One pipe feeds propane at 2.7 kPa from a camp cooker's inlet to its two valves, 5 kW in all. 50,000 a year.

Datum: the pipe's axis midway between the valves; x toward the inlet, y rear, z up, in mm.

- Valves sit on top at x ±135.5. Each has a 14.2 mm wide saddle that straddles the pipe, a 6 mm pilot that enters it by 2.5 mm, and a clamp 14 mm long along x. A rubber gasket seals round the pilot.
- The far end is at x -155, closed by a plug with an 11.8 mm stub.
- The inlet fitting, also with an 11.8 mm stub, meets the pipe at x 231, y 7, z 9, parallel to x.
- A floor bracket with a 14.2 mm hole is welded to the pipe at x 220.
- It must be gas-tight and stand damp.

The saddles and stubs call for a pipe 14 mm outside and 12 inside, so I take S235 steel tube with a 1 mm wall. At 5 kW about 0.055 l/s of gas flows through 113 mm², only 0.5 m/s, and the pressure loss does not matter.

Between valves and inlet the axis must shift 7 mm back and 9 mm up. Two bends of about 16° do this in one length of tube, without elbows or extra joints that could leak. Their radius is 42 mm, three diameters, which keeps the tube round. The first bend begins at x 154, well past the clamp's end at 142.5, and the second ends at x 206, so the bracket also sits on straight tube.

Two 6.2 mm holes in the top take the pilots. Zinc plating, after the bracket is welded on and the end fittings are brazed in, protects against damp; welding later would burn the zinc off.

The part in CadQuery (millimetres):

```python
"""Rail."""

import math

import cadquery as cq

T = 0.8
DEPTH = 380
KNOB_X = 135.5
DISH_DEEP = 2.4
CAP_H = 7
VALVE_Y = -DEPTH / 2 + 2 * T + DISH_DEEP + CAP_H
PORT_AT = 17.5
RAIL_D, RAIL_Y, RAIL_Z, RAIL_ENDS = 14, VALVE_Y + PORT_AT, 42, (-155, 231)
INLET_Y = -154.5
INLET_Z = 51
BEND_X = (160, 200)
PILOT_D = 6
BEND_R = 42
WALL = 1

# The centre line is an S-bend in one tilted plane through the X axis
dy, dz = INLET_Y - RAIL_Y, INLET_Z - RAIL_Z
rise = math.hypot(dy, dz)
angle = math.atan2(rise, BEND_X[1] - BEND_X[0])
t = BEND_R * math.tan(angle / 2)  # corner to tangent point
tx, ty = t * math.cos(angle), t * math.sin(angle)

path = (
    cq.Workplane(cq.Plane(origin=(0, 0, 0), xDir=(1, 0, 0), normal=(0, -dz, dy)))
    .moveTo(RAIL_ENDS[0], 0)
    .lineTo(BEND_X[0] - t, 0)
    .tangentArcPoint((BEND_X[0] + tx, ty), relative=False)
    .lineTo(BEND_X[1] - tx, rise - ty)
    .tangentArcPoint((BEND_X[1] + t, rise), relative=False)
    .lineTo(RAIL_ENDS[1], rise)
    .wire()
)

rail = (
    cq.Workplane("YZ", origin=(RAIL_ENDS[0], 0, 0))
    .circle(RAIL_D / 2)
    .circle(RAIL_D / 2 - WALL)
    .sweep(path)
)

pilots = (
    cq.Workplane("XY")
    .rarray(2 * KNOB_X, 1, 2, 1)
    .circle(PILOT_D / 2 + 0.1)
    .extrude(RAIL_D)
)

result = rail.cut(pilots)
```
